- Job: close the gap in a floor robot's round side wall behind its bumper, and carry the speaker.
- Datum: robot's centre on the floor; x right, y forward, z up. The panel sits on the right, at about x 175.
- Chassis wall: outside radius 175, ends at y -36.3. Floor edge inside the gap: radius 171, underside z 20.
- Bumper end: y 4 at rest; it moves 3 mm back.
- Top cover: a raised bead of radius 162.2. The rim beside the gap ends at z 77.3 and radius 163.7, and has to run on across it.
- Two chassis bosses at (157.5, -10) and (157.5, -25), tops at z 29, for 2.9 mm screws driven from above.
- Speaker: 30 × 20 × 4.5 mm, 1 W, self-adhesive front rim; sound goes outward.
- Knocks from furniture, household dust. 100,000 a year.

The panel is seen beside the body, so it repeats the body's section: a 2.4 mm ABS wall that curls inward at the top, toward the bead. Its front end stops at about y 0.5, which leaves 0.5 mm when the bumper is fully back.

It is injection moulded, and the mould opens sideways, along the sound holes. A round screw hole in the foot would then need a slide. The foot therefore has two slots, open toward the inside, which the core forms. The foot is 2 mm thick and rests on the bosses at z 29.

Twenty-four holes of 2.1 × 5 mm open 252 mm², or 42 % of the speaker's face. They lie in a field of 30 × 22 mm, sunk by 0.6 mm, which leaves 1.8 mm of wall. Behind them a frame, 31 × 21 mm outside and 28 × 18 inside, takes the speaker's rim at x 167.5 and guides the sound to the holes.

The model, in CadQuery:

```python
"""Speaker panel."""

import math
import cadquery as cq

DRAFT = 0.6
CLEAR = 3.2
EAR = 2  # thickness of the lugs that screws hold down


def polar(radius, angle, centre=(0, 0)):
    return centre[0] + radius * math.cos(math.radians(angle)), centre[1] + radius * math.sin(math.radians(angle))


BODY_R = 175
FLOOR_Z = 20
SEAM_Z = 72
RIM_Z = 77.3
RIM_R = 163.7
REAR_END = 0.7
PANEL_END = -35.5
GRILLE_HOLE = (2.1, 5)
GRILLE_PITCH = (3.3, 6.2)
SPEAKER_AT, SPEAKER_GRILLE, SPEAKER_FIELD, FIELD_DEPTH = (-17.5, 46), (8, 3), (30, 22), 0.6
SPEAKER, SPEAKER_X = (30, 20, 4.5), 167.5
BOSS_TOP = 29
PANEL_SCREWS = [(157.5, -10), (157.5, -25)]


def lobe(start, r0, end, r1, height):
    """Two circles and the tangents between them."""
    way = math.degrees(math.atan2(end[1] - start[1], end[0] - start[0]))
    spread = math.degrees(math.acos((r0 - r1) / math.dist(start, end)))
    far = [polar(r1, way + turn, end) for turn in (-spread, 0, spread)]
    near = [polar(r0, way + turn, start) for turn in (spread, 180, -spread)]
    return (
        cq.Workplane("XY")
        .moveTo(*far[0])
        .threePointArc(far[1], far[2])
        .lineTo(*near[0])
        .threePointArc(near[1], near[2])
        .close()
        .extrude(height)
    )


def speaker_block(width, height, radius, draft):
    """A rounded block around the speaker's axis, from the body's skin inwards."""
    return (
        cq.Workplane("YZ", origin=(BODY_R, *SPEAKER_AT))
        .placeSketch(cq.Sketch().rect(width, height).vertices().fillet(radius))
        .extrude(SPEAKER_X - BODY_R, taper=draft)
    )


def panel_span():
    """The slice of the body that the speaker panel fills."""
    return (
        cq.Workplane("YZ", origin=(150, (PANEL_END + REAR_END) / 2, 45))
        .rect(REAR_END - PANEL_END, 150)
        .extrude(30, taper=DRAFT)
    )


profile = cq.Sketch().polygon([
    (RIM_R, RIM_Z - 2.3),
    (BODY_R - 2.7, RIM_Z - 3),
    (BODY_R - 2.7, FLOOR_Z),
    (BODY_R - 0.3, FLOOR_Z),
    (BODY_R - 0.3, RIM_Z - 0.8),
    (RIM_R, RIM_Z),
    (RIM_R, RIM_Z - 2.3),
])
for x, z, radius in [(BODY_R - 2.7, RIM_Z - 3, 2), (BODY_R - 0.3, RIM_Z - 0.8, 4.4), (RIM_R, RIM_Z, 0.5)]:
    profile = profile.reset().vertices(cq.selectors.NearestToPointSelector((x, z, 0))).fillet(radius)
profile = profile.reset()

panel = (
    cq.Workplane("XZ")
    .placeSketch(profile)
    .revolve(360, (0, 0, 0), (0, 1, 0))
    .intersect(panel_span())
)
inside = cq.Workplane("XY", origin=(0, 0, FLOOR_Z)).circle(BODY_R - 2).extrude(SEAM_Z - FLOOR_Z)

# Foot with open slots, and the speaker's frame
foot_span = (
    cq.Workplane("YZ", origin=(BODY_R, (PANEL_END + REAR_END) / 2, 30))
    .rect(REAR_END - PANEL_END - 8, 60)
    .extrude(150 - BODY_R, taper=DRAFT)
)
foot = (
    cq.Workplane("XZ", origin=(0, REAR_END, 0))
    .polyline([
        (PANEL_SCREWS[0][0] - 4, BOSS_TOP),
        (BODY_R, BOSS_TOP - 0.2),
        (BODY_R, BOSS_TOP + EAR + 0.2),
        (PANEL_SCREWS[0][0] - 4, BOSS_TOP + EAR),
    ])
    .close()
    .extrude(REAR_END - PANEL_END)
    .intersect(foot_span)
    .intersect(inside)
)
panel = panel.union(foot)
slot = lobe((-6, 0), CLEAR / 2 + 0.15, (0, 0), CLEAR / 2, EAR + 2)
for x, y in PANEL_SCREWS:
    panel = panel.cut(slot.translate((x, y, BOSS_TOP - 1)))

frame = (
    speaker_block(SPEAKER[0] + 1, SPEAKER[1] + 1, 2, DRAFT)
    .cut(speaker_block(SPEAKER[0] - 2, SPEAKER[1] - 2, 0.6, -DRAFT))
    .intersect(inside)
)
panel = panel.union(frame)

# The grille lies in a sunk field
skin = (
    cq.Workplane("XY", origin=(0, 0, FLOOR_Z))
    .circle(BODY_R)
    .circle(BODY_R - 0.3 - FIELD_DEPTH)
    .extrude(SEAM_Z - FLOOR_Z)
)
panel = panel.cut(speaker_block(*SPEAKER_FIELD, 3, 2).intersect(skin))
grille = (
    cq.Workplane("YZ", origin=(SPEAKER_X, *SPEAKER_AT))
    .rarray(*GRILLE_PITCH, *SPEAKER_GRILLE)
    .rect(*GRILLE_HOLE)
    .extrude(BODY_R - SPEAKER_X)
)
result = panel.cut(grille)
```
